Four sprung hooks in a pod's shell hold its door, and each carries 8.6 N that must never work it open. From the axis of its 5 mm rod (outward and up positive), the door's edge is at 0; its pocket, 25 mm wide and 8 mm deep, spans heights -22 to -16 mm, with a ridge 0.4 mm inside the edge behind which the roof rises at 30°. A 3 mm latch pin with its tip at -16 mm opens the hook by moving from 4.2 to 9.5 mm outward; if it already stands there under a shut pod, it pushes up with as much as 4 N, and the hook must stay shut. A 4 mm spring pushes inward and 20° downward at (4, -10.5) with 1.2 to 1.9 N, a frame wall at 1 mm stops the hook, the eye has 8.4 mm along the rod, and the foot a bay 26 mm wide; as the shell comes down, the door's 3 mm edge radius must swing the hook aside. Dry running, ISO class 5, 400 a year.

Loads from two sides must shut this hook, and a sideways push must open it. It is milled from acetal, which runs dry on the rod.

The nose reaches 3 mm into the door and is undercut by 30°. The door's weight then acts 16.8·sin 30° - 1.5·cos 30° = 7 mm to the shutting side of the rod. On a flat nose it would act 1.5 mm to the opening side.

Beyond the sole the tail rises at 30°. A pin that pushes up there acts 19.8·sin 30° - 8.7·cos 30° = 2.4 mm to the shutting side as well; a level tail would swing open.

A fork 6 mm wide takes the pin. Its end is at 6.5 mm, 0.8 mm clear of the locked pin, and the full stroke swings the key by 14°, which brings the nose 0.9 mm outside the door. The nose's lower face is bevelled at 55° for the door's edge to push on.

The foot is 16 mm wide, shank and eye 8 mm.

The part in CadQuery (millimetres):

```python
"""Key. Hangs on the rod, along x. Its nose points to -y and is undercut, so that the door's weight draws it home. The latch pin pushes the end of its fork to +y.
As the shell comes down, the door's round edge swings the nose out by its bevel, and the fork takes the pin wherever it stands between 4.2 and 9.5 mm outward.
In a shut pod nothing swings it: a pin that stands at open meets the rising tail, and gives way."""

import math
import cadquery as cq

DOOR_PLATE_T = 3
CATCH_H = 6
CATCH_Z = DOOR_PLATE_T + CATCH_H
HOOK = 30
ROD_D = 5
ROD_Z = 25
KEY_W = 8
KEY_EYE_D = 8.5
KEY_EYE_R = KEY_EYE_D / 2
KEY_BACK, KEY_KNEE, KEY_FOOT, KEY_HEEL = 1, 6.5, 13, 14
NOSE_W, NOSE_REACH, NOSE_LAND, NOSE_R, NOSE_BEVEL = 16, 3, 1.3, 0.3, 55
NOSE_TOP = ROD_Z - CATCH_Z - 0.1  # the tip before it is rounded; it swings past 0.3 under the door's ridge
THROAT = (3.7 * math.cos(math.radians(HOOK)) - NOSE_REACH, -3.7 * math.sin(math.radians(HOOK)) - NOSE_TOP)  # the land runs out into a round throat
KEY_SOLE, KEY_TOE, KEY_TAIL, KEY_RAMP = 20.7, 7.2, 10.5, 30  # the tail rises beyond the toe, so that a push from below shuts the key
KEY_DROP = KEY_SOLE - (KEY_TAIL - KEY_TOE) * math.tan(math.radians(KEY_RAMP))
FORK_W, FORK_END, FORK_ROOF = 6, 6.5, 15.2  # the slot that takes the latch pin
NOSE = [(-NOSE_REACH, -NOSE_TOP), (-NOSE_REACH, -NOSE_TOP - NOSE_LAND), ((KEY_SOLE - NOSE_TOP - NOSE_LAND) / math.tan(math.radians(NOSE_BEVEL)) - NOSE_REACH, -KEY_SOLE)]
KEY_BAY_OUT = 16
SPRING_L = 10.5
SPRING_TILT = 20
SPRING_SEAT, SPRING_BORE = (4, -10.5), 4.3
HEEL_Y = KEY_EYE_R + (KEY_HEEL - KEY_KNEE) * math.tan(math.radians(SPRING_TILT))
SMALL_R = 1.6
RUN = 0.05

KEY_SPRING = cq.Location((0, *SPRING_SEAT), (SPRING_TILT - 90, 0, 0))


def fork():
    """The slot in a key's foot, open towards the nose."""
    length = FORK_END + 2 * NOSE_REACH
    return (
        cq.Workplane("XY", origin=(0, FORK_END - length / 2, -KEY_SOLE))
        .rect(FORK_W, length)
        .extrude(KEY_SOLE - FORK_ROOF)
        .edges("|Z")
        .fillet(SMALL_R)
    )


def corner(y, z):
    return cq.selectors.NearestToPointSelector((0, y, z))


heel = (HEEL_Y, -KEY_HEEL)
throat_y = THROAT[0] + SMALL_R * math.sin(math.radians(HOOK))
throat_z = THROAT[1] + SMALL_R * math.cos(math.radians(HOOK))
throat_top = (KEY_BACK, throat_z + math.sqrt(SMALL_R**2 - (KEY_BACK - throat_y) ** 2))
neck = (KEY_BACK, -math.sqrt(KEY_EYE_R**2 - KEY_BACK**2))

key = (
    cq.Workplane("YZ")
    .moveTo(*neck)
    .lineTo(*throat_top)
    .threePointArc((throat_y + SMALL_R, throat_z), THROAT)
    .lineTo(*NOSE[0])
    .lineTo(*NOSE[1])
    .lineTo(*NOSE[2])
    .lineTo(KEY_TOE, -KEY_SOLE)
    .lineTo(KEY_TAIL, -KEY_DROP)
    .lineTo(KEY_TAIL, -NOSE_TOP)
    .lineTo(*heel)
    .lineTo(KEY_EYE_R, -KEY_KNEE)
    .lineTo(KEY_EYE_R, 0)
    .threePointArc((-KEY_EYE_R, 0), neck)
    .close()
    .moveTo(0, 0)
    .circle(ROD_D / 2 + RUN)
    .extrude(NOSE_W / 2, both=True)
)
key = key.edges("|X").edges(corner(*neck) + corner(*heel)).fillet(SMALL_R)
key = key.edges("|X").edges(corner(*NOSE[0])).fillet(NOSE_R)

# shank and eye are narrower than the foot
sides = (
    cq.Workplane("XY", origin=(0, 0, -KEY_FOOT))
    .rarray(2 * KEY_W, 1, 2, 1)
    .rect(KEY_W, 2 * KEY_BAY_OUT)
    .extrude(KEY_FOOT + KEY_EYE_R)
)
spring_bore = cq.Workplane(cq.Plane(KEY_SPRING)).circle(SPRING_BORE / 2).extrude(SPRING_L)

result = key.cut(sides).cut(fork()).cut(spring_bore)
```
